A safety valve's body sits in the lid of a steam pot and must let the valve open at about 3.8 bar and pass at least 0.6 g/s of steam. Counting down from the sealing face under its head, it passes a 1.5 mm bonded seal, 20 mm across with its rubber lip inside 16 mm, and the 3 mm lid with a 13.5 mm hole, and is held by a G1/4 lock nut 6 mm high on the inside. A poppet with a 3 mm stem closes it from above with a 45° cone up to 8 mm across, pulled down with 7.4 N by a spring under the body, 5.5 mm outside and 4.3 mm inside, that bears on its lower end; it stands in wet steam up to 140 °C, and 2,000 are made yearly.

The spring force and the opening pressure fix the seat: 7.4 N / 0.38 N/mm² = 19.5 mm², a bore of 5 mm. Its upper edge is left sharp, so the cone seals on a known circle.

The bore narrows to 3.1 mm for the last 5.4 mm and guides the stem there. Steam must therefore enter above the guide. A 3.5 mm cross hole does that, centred 13.5 mm down; the nut ends at 10.5 mm and cannot cover it. Round the stem there are 12.6 mm² free, about ten times what 0.6 g/s needs.

The body is turned from 316L, with seat and guide bored in one chucking so that the cone meets its seat squarely. The head is a 19 mm hexagon, which covers the seal's lip and takes a spanner. The thread has a relief under the head, and the lower end, 9 mm across, gives the spring a flat seat.

The part in FreeCAD (millimetres):

```python
"""Steam valve body."""

import math

import FreeCAD as App
import Part
from FreeCAD import Vector

POINT = math.tan(math.radians(31))  # a drill's point: height over radius
G14 = 13.16
G14_RELIEF = 11.3
NUT_AF = 19
STUD_L, RELIEF_L = 11.5, 2.2
STUD = [(G14_RELIEF, -STUD_L), (G14, 0.9 - STUD_L), (G14, -RELIEF_L), (G14_RELIEF, -RELIEF_L), (G14_RELIEF, 0)]
VALVE_TOP, VALVE_TAIL, VALVE_BORE, VALVE_FLOOR, VALVE_INLET, VALVE_GUIDE, VALVE_HOLE, FLANGE_D = 3.2, -21, 5, -15, -13.5, 3.1, 3.5, 22
VENT = [*STUD, (FLANGE_D, 0), (FLANGE_D, VALVE_TOP - 0.8), (NUT_AF, VALVE_TOP)]
VALVE = [(9, VALVE_TAIL), (10, VALVE_TAIL + 0.5), (10, -STUD_L), *VENT]


def revolved(profile):
    points = [Vector(0, 0, profile[0][1])]
    points += [Vector(d / 2, 0, z) for d, z in profile]
    points += [Vector(0, 0, profile[-1][1]), points[0]]
    face = Part.Face(Part.makePolygon(points))
    return face.revolve(Vector(0, 0, 0), Vector(0, 0, 1), 360)


def hexagon(af, z0, z1):
    r = af / 2 / math.cos(math.radians(30))
    corners = [Vector(r * math.cos(math.radians(a)), r * math.sin(math.radians(a)), z0) for a in range(0, 360, 60)]
    face = Part.Face(Part.makePolygon(corners + corners[:1]))
    return face.extrude(Vector(0, 0, z1 - z0))


def valve_blank(profile):
    return revolved(profile).common(hexagon(NUT_AF, VALVE_TAIL, VALVE_TOP))


bore = revolved([(VALVE_GUIDE, VALVE_TAIL), (VALVE_GUIDE, VALVE_FLOOR - (VALVE_BORE - VALVE_GUIDE) / 2 * POINT), (VALVE_BORE, VALVE_FLOOR), (VALVE_BORE, VALVE_TOP)])
inlet = Part.makeCylinder(VALVE_HOLE / 2, 12, Vector(0, -6, VALVE_INLET), Vector(0, 1, 0))

result = valve_blank(VALVE).cut(bore).cut(inlet)
Part.show(result)
```
